A tracked robot carries three twin wheels on each side on overhung axles. One axle design serves all of them. Distances run outward from the support's outer face.

- Support: a 20 mm hole, through a 10 mm plate in two places and 20 mm deep in the third. An M10 screw pulls the axle in from behind.
- Wheel: two ball bearings, 20 × 42 × 12 mm, inner ring shoulder 27 mm. They start at 20 mm and 122 mm, with a 90 mm spacer between their inner rings.
- An M8 screw and washer clamp this stack from the outer end, at 134 mm.
- The wheel's end face turns 14 mm from the support.
- Load: 1,800 N in any radial direction, 77 mm out.
- The wheel must slide off without a press, in a depot.
- Mud and water; 600 axles a year.

The load makes 1,800 N × 77 mm = 139 N m at the support, too much for a 10 mm deep hole alone. So a 40 mm flange bears on the support's face. With about 25 kN in the M10 screw it resists 25 kN × 20 mm = 500 N m before tipping. The flange is 12 mm thick and stops 2 mm short of the plane of the wheel's end face.

The spigot is 9.5 mm long, so in the 10 mm plates the screw's washer pulls on the plate and not on the axle. A 26 mm step carries on to the bearing shoulder at 20 mm and touches only the inner ring.

The weakest section is the 20 mm journal at that shoulder: 1,800 × 57 / 785 = 131 MPa, comfortable for C45. The journal is 19.98 mm, a sliding fit. It ends at 133.5 mm, 0.5 mm short of the stack, so the M8 washer clamps the rings. Everything is round and coaxial, so it is turned from bar, tapped at both ends and zinc plated.

The model, in build123d:

```python
"""Stub axle."""

from collections import namedtuple
from build123d import *

TRACK_Y = 285
WHEEL_W = 126
WHEEL_POCKET = 18
WHEEL_Y = TRACK_Y - WHEEL_W / 2
ARM_T = 10
ARM_Y = 198
PITCH = {3: 0.5, 4: 0.7, 5: 0.8, 6: 1, 8: 1.25, 10: 1.5}
UP, DOWN = (0, 0, 1), (0, 0, -1)
Bore = namedtuple("Bore", "kind d at way depth pitch", defaults=[None])  # kind: drill, counterbore, ream, tap (blind) or tap through


def bores(table):
    """The room of machined holes. A blind thread has three pitches of core hole under it."""
    rooms = []
    for b in table:
        mouth = Plane(b.at, z_dir=b.way)
        room = Solid.make_cylinder(b.d / 2, b.depth, mouth)
        if b.kind == "tap":
            pitch = b.pitch or PITCH[b.d]
            room = room.fuse(Solid.make_cylinder((b.d - pitch) / 2, b.depth + 3 * pitch, mouth))
        rooms.append(room)
    return rooms


def half_section(*corners):
    """Half the section of a turned piece, from corners (r, z) or (r, z, chamfer)."""
    points = []
    for before, corner, after in zip(corners[-1:] + corners[:-1], corners, corners[1:] + corners[:1]):
        at = Vector(corner[:2])
        points += [at + (Vector(p[:2]) - at).normalized() * corner[2] for p in (before, after)] if len(corner) > 2 else [at]
    with BuildSketch(Plane.XZ) as section:
        Polygon(*points, align=None)
    return section.sketch


AXLE_SHOULDER = WHEEL_Y + WHEEL_POCKET - 12 - ARM_Y - ARM_T
AXLE_L = AXLE_SHOULDER + WHEEL_W - 2 * WHEEL_POCKET + 24 - 0.5
STUB_AXLE_BORES = [Bore("tap", 10, (0, 0, 0.5 - ARM_T), UP, 20), Bore("tap", 8, (0, 0, AXLE_L), DOWN, 20)]

with BuildPart() as axle:
    revolve(half_section((0, 0.5 - ARM_T), (9.98, 0.5 - ARM_T, 0.5), (9.98, 0), (20, 0, 0.3), (20, 12, 0.5), (13, 12), (13, AXLE_SHOULDER), (9.99, AXLE_SHOULDER), (9.99, AXLE_L, 0.8), (0, AXLE_L)), Axis.Z)
    add(bores(STUB_AXLE_BORES), mode=Mode.SUBTRACT)

result = axle.part
```
